- Rear half of a robot's hand-held control, which also hangs on a bracket.
- Datum: x from the middle, y up from the lower edge, depth from the front face.
- The front shell ends at depth 12. It is 300 x 238 with rounded corners; above y = 214 it narrows to a top 144 wide. M3 threads at x = ±141, y = 18 and 198.
- The display, 270 x 180 about y = 108, reaches depth 13.6, and its board, 150 x 100 about the same middle, depth 19.6.
- The bracket's plate lies at depth 32 and ends at y = 205. Two open slots seat 8 mm studs with M4 threads at x = ±55, y = 185.
- An M12 cable entry leaves the lower edge at x = 0; an M12 switch sits under the left fingers at x = -130, y = 120.
- A 200 N push on the stop button at x = -25, y = 215. Its contact block, 28 square, reaches depth 28.
- 20 a year.

At 20 a year a mould would never pay, so the shell is printed in PA12, a tough plastic. It is 20 mm deep with 3 mm walls and a 4 mm rounded rear edge.

Four ribs, 4 wide and 8 high, stiffen the back. They end at depth 21, 1.4 mm behind the display's board. Each printed shell can be 0.3 mm off in depth, 0.6 together: at 9 high, the two inner ribs would end only 0.4 mm behind the board and might press on it.

Printed shells shrink unevenly. The four screw holes are therefore slots of 4.4 x 3.6 that point to their common middle: the shells can differ in size and still centre. Wells 7 mm wide sink the screw heads and leave 6 mm under them.

The stop button is 10 mm above the bracket's edge and the studs 20 below it. A 200 N push thus pulls the two studs with 200 x 10 / 20 = 100 N together. Bosses 11 mm across, which reach 11 mm in from the rear face, hold M4 inserts for them. Two holes of 12.4 take the cable entry and the switch.

CAD program (CadQuery, mm):

```python
"""Pendant back. Its four screw slots point to their middle, so that it centres on the front shell however each of them has shrunk.
z = 0 is the front face, and depth counts toward -z."""

import math
import cadquery as cq

PENDANT_W, PENDANT_H, PENDANT_FRONT, PENDANT_T, PENDANT_WALL = 300, 238, 12, 32, 3
PENDANT_SCREWS = [(x, y) for x in (-141, 141) for y in (18, 198)]
PENDANT_SLOT, PENDANT_WELL = (4.4, 3.6), 7
PENDANT_RIBS, ENABLE_AT = (-110, -55, 55, 110), (-130, 120)
PENDANT_MOUNT = [(x, 185) for x in PENDANT_RIBS[1:3]]


def pendant_outline(inset=0):
    x, low, top = PENDANT_W / 2 - inset, inset, PENDANT_H - inset
    points = [(-x, low), (x, low), (x, top - 24), (72, top), (-72, top), (-x, top - 24)]
    return (
        cq.Sketch()
        .polygon(points + points[:1])
        .vertices(">>Y[1]").fillet(18 - inset).reset()
        .vertices("<Y").fillet(16 - inset).reset()
        .vertices(">Y").fillet(60 - inset).reset()
    )


PENDANT_LEAD_Z = -20.4

deep, middle = PENDANT_T - PENDANT_FRONT, sum(y for _, y in PENDANT_SCREWS) / len(PENDANT_SCREWS)
outside = cq.Workplane("XY", origin=(0, 0, -PENDANT_T))
floor = cq.Workplane("XY", origin=(0, 0, PENDANT_WALL - PENDANT_T))
front = cq.Workplane("XY", origin=(0, 0, -PENDANT_FRONT))

back = outside.placeSketch(pendant_outline()).extrude(deep).faces("<Z").edges().fillet(4)
back = back.cut(floor.placeSketch(pendant_outline(PENDANT_WALL)).extrude(deep))

ribs = (
    floor.pushPoints([(x, PENDANT_H / 2) for x in PENDANT_RIBS])
    .rect(4, PENDANT_H)
    .extrude(8)  # ends 1.4 behind the display's board, as the two shells can be 0.6 off together
    .intersect(floor.placeSketch(pendant_outline(1)).extrude(8))
)
back = back.union(ribs)

back = back.union(front.pushPoints(PENDANT_SCREWS).circle(PENDANT_WELL / 2 + 1.5).extrude(-(deep - 2)))
back = back.cut(outside.pushPoints(PENDANT_SCREWS).circle(PENDANT_WELL / 2).extrude(deep - 6))
for x, y in PENDANT_SCREWS:
    angle = math.degrees(math.atan2(y - middle, x))
    back = back.cut(front.center(x, y).slot2D(*PENDANT_SLOT, angle).extrude(-deep))

back = back.union(outside.pushPoints(PENDANT_MOUNT).circle(5.5).extrude(11))
back = back.cut(outside.pushPoints(PENDANT_MOUNT).circle(2.5).extrude(9))

back = back.cut(
    cq.Workplane("XZ", origin=(0, 0, PENDANT_LEAD_Z)).circle(12.4 / 2).extrude(2 * PENDANT_WALL, both=True)
)
back = back.cut(outside.center(*ENABLE_AT).circle(12.4 / 2).extrude(PENDANT_WALL))

result = back
```
